A plastic cover snaps onto the slanted end of a cast robot link. The joint between them has to keep out dust and splashes.

- The link's end is a 130 mm barrel cut at 15°, so its rim is an oval.
- The opening in it has a radius of 61 mm, seen along the barrel.
- The snapped-on cover stops 1 mm above the rim. Its skirt, of radius 60.85 mm, reaches into the opening.
- The cover's hooks hold 120 N altogether, and the seal should use less than half of that.
- Casting and moulding are not perfectly flat.
- The cover comes off for service and goes back on with the same seal.
- The cover's lip overhangs the barrel by 1.5 mm at the sides. The seal may not stick out past the barrel.
- 500 pieces a year.

Little force and uneven faces call for something soft, so I use silicone foam rather than solid rubber. A steel-rule die cuts it from sheet, which is cheap enough for 500 a year.

The sheet is 1.5 mm thick. Closed to 1 mm it is squeezed by a third, and can follow small errors in both faces. At about 20 kPa over 1,510 mm² it pushes back with at most 30 N, a quarter of what the hooks hold.

The outline follows the slanted cut: 129.4 mm across and 129.4 / cos 15° = 134 mm along the slope. That keeps the edge 0.3 mm inside the barrel. The hole has the opening's own size, 122 by 126.3 mm, so the cover's skirt passes through and keeps the strip in place. The strip is 3.7 mm wide at the sides.

CAD program (CadQuery, mm):

```python
"""Elbow gasket."""

import math
import cadquery as cq

RIM_LAND = 4
GASKET = 1.5


class Elbow:
    """The hollow link between the elbow's output and the forearm."""

    slant = 15
    r = 65


def cos(degrees):
    return math.cos(math.radians(degrees))


def oval(r, slant):
    """What a cut at that slant makes of a barrel of radius r, in the cut's own plane."""
    return r, r / cos(slant)


def gasket_radii(j):
    return j.r - 0.3, j.r - RIM_LAND


def make_gasket(j):
    outside, inside = gasket_radii(j)
    return (
        cq.Workplane("XY")
        .ellipse(*oval(outside, j.slant))
        .ellipse(*oval(inside, j.slant))
        .extrude(GASKET)
    )


result = make_gasket(Elbow)
```
